Design the conductor that brings current into the fixed end of a vacuum interrupter. It carries 1,250 A all the time and 25 kA for 4 s, and passes through the wall of the vacuum.

Heights are from the interrupter's middle, along the axis. At 26.5 mm a contact cup sits on the conductor; its floor is 6 mm thick with a 20 mm hole, and an 18 mm support tube bears on the conductor's end inside it. At 75.5 mm is the inner face of a metal end cap, 1.5 mm thick with a 32 mm hole, where the joint must be vacuum-tight. A getter ring of 43 mm bore lies against that face. At 125 mm the conductor meets the flat of a copper terminal, and an M12 screw reaches 22 mm into it.

The closed contacts push it towards the terminal with 2,400 N. It is furnace-brazed into place, then cast in resin. 4,500 a year.

Current sets the thickness. A 28 mm stem has 615 mm², so 1,250 A is 2 A/mm², and 25 kA is 41 A/mm², which warms it by about 40 K in 4 s.

Outside the vacuum it grows to 32 mm. There the M12 thread takes away 113 mm², and 691 mm² remain, still more than the stem has. At 28 mm only 502 would be left.

A 40 mm collar, 3 mm thick, lies against the inside of the end cap. It gives the braze a ring 4 mm wide and sets the stem's height, and it fits inside the getter. At the lower end a 20 mm spigot, 6 mm long, centres the cup and bears on the support tube.

The thread is 27 mm deep for a screw that enters 22. Its drilled hole ends 15 mm outside the cap, so solid copper closes the vacuum.

The stem is turned from oxygen-free copper, which gives off little gas in the sealed bottle. Its outer end is silvered for the bolted joint after brazing and before casting, since silver on copper melts at about 780 °C, and the brazing furnace is hotter.

The part in FreeCAD (millimetres):

```python
"""Fixed stem."""

import FreeCAD as App
import Part
from FreeCAD import Vector

RAIL_Z = 7
ARM_ZS = (RAIL_Z + 280, RAIL_Z + 555)
STEM_SEAT_Z = ARM_ZS[1] - 15
STEM_TAPPED, STEM_DRILLED = 27, 33
BOTTLE_Z = 422
BOTTLE_END = 77
END_CAP_T = 1.5
GAP = 9
CONTACT_T = 4
CUP_H = 18
STEM_D = 28
NECK_D = 32
CUP_BACK = GAP / 2 + CONTACT_T + CUP_H


def rod(d, start, end):
    """A cylinder on the Z axis from start to end."""
    return Part.makeCylinder(d / 2, end - start, Vector(0, 0, start))


under, top = BOTTLE_END - END_CAP_T, STEM_SEAT_Z - BOTTLE_Z
part = rod(20, CUP_BACK - 6, CUP_BACK).multiFuse([
    rod(STEM_D, CUP_BACK, under - 3),
    rod(40, under - 3, under),
    rod(NECK_D, under, top),
]).removeSplitter()
part = part.cut(rod(12, top - STEM_TAPPED, top))  # M12
part = part.cut(rod(10.2, top - STEM_DRILLED, top))

result = part
Part.show(result)
```
